A cabinet door, 20 mm thick, has two uprights 319 mm apart that need joining at top and bottom; a child hanging on the free edge puts 300 N on the pair of joining pieces. From the door's outer edge and front face, the uprights have 8 mm dowel bores 16 mm deep at 15.5 and 31.5, 10 mm back. A fretwork panel's 9 mm tongue comes to 43.5 mm from that edge, with a raised front 3 mm thick to 51.5, followed by a 3 mm mirror and 4 mm of foam that must end flush with the door's rear, where a 3 mm cover is screwed on with 3.5 × 16 mm wood screws 130 mm either side of the middle, at 25.5; 16,000 pieces a year, painted.

Tongue, mirror and foam add up to 16 mm, so a 16 mm deep rebate in a 20 mm rail leaves a 4 mm lip in front to hold them. The rebate is 8 mm wide and the rail 51 mm, which gives the fretwork 0.5 mm of play.

Each rail takes 150 N. If the frame alone resists, each joint sees 150 × 160 = 24 N·m, or 1,500 N on each of two dowels 16 mm apart. Over π × 8 × 15 = 377 mm² of glue that is 4 MPa. The glued fretwork will share it, but the joint is to be tested. The inner dowel hole stays 7.5 mm clear of the rebate.

Ash suits the thin lip and the dowels. The front edges are eased to 1.5 mm all round, so the square joint shows as a fine groove. The rail is sawn, then drilled and rebated from the rear, with 2.5 mm pilots for the cover's screws.

The part in FreeCAD (millimetres):

```python
"""Door rail.

The origin is the middle of the rear face, before rebating, with +Z to the rear:
the door's outer edge is at Y = -25.5 and its front face at Z = -20.
"""

import FreeCAD as App
import Part
from FreeCAD import Vector

DOOR_W = 421
FRAME, EASE = 51, 1.5  # width of stiles and rails, radius of eased edges
OPENING_W = DOOR_W - 2 * FRAME
DOOR_T = 20
REBATE = 8
REBATE_DEPTH = 16
BACKER_T = 3
DOOR_DOWEL_Y = (-10, 6)
STRIKE_X = 130
DOWEL_D = 8
DOWEL_L = 30
FITTING = dict(d=3.5, length=16, pilot=2.5)
SIDES = (-1, 1)

DOOR_DOWELS = [(y, -DOOR_T / 2) for y in DOOR_DOWEL_Y]
RAIL_SCREWS = [(s * STRIKE_X, 0) for s in SIDES]


def dowel_holes(x):
    depth = DOWEL_L / 2 + 1
    return [
        Part.makeCylinder(DOWEL_D / 2, 2 * depth, Vector(x - depth, y, z), Vector(1, 0, 0))
        for y, z in DOOR_DOWELS
    ]


def pilot_holes(places, screw):
    return [
        Part.makeCylinder(
            screw["pilot"] / 2, screw["length"] + 1, Vector(x, y, BACKER_T), Vector(0, 0, -1)
        )
        for x, y in places
    ]


rebate = Part.makeBox(
    OPENING_W, 2 * REBATE, REBATE_DEPTH,
    Vector(-OPENING_W / 2, FRAME / 2 - REBATE, -REBATE_DEPTH),
)

wood = Part.makeBox(
    OPENING_W, FRAME, DOOR_T, Vector(-OPENING_W / 2, -FRAME / 2, -DOOR_T)
)
front_edges = [e for e in wood.Edges if e.CenterOfMass.z < -DOOR_T + 0.01]
wood = wood.makeFillet(EASE, front_edges)
wood = wood.cut(rebate)
for s in SIDES:
    wood = wood.cut(dowel_holes(s * OPENING_W / 2))
wood = wood.cut(pilot_holes(RAIL_SCREWS, FITTING))

result = wood
Part.show(result)
```
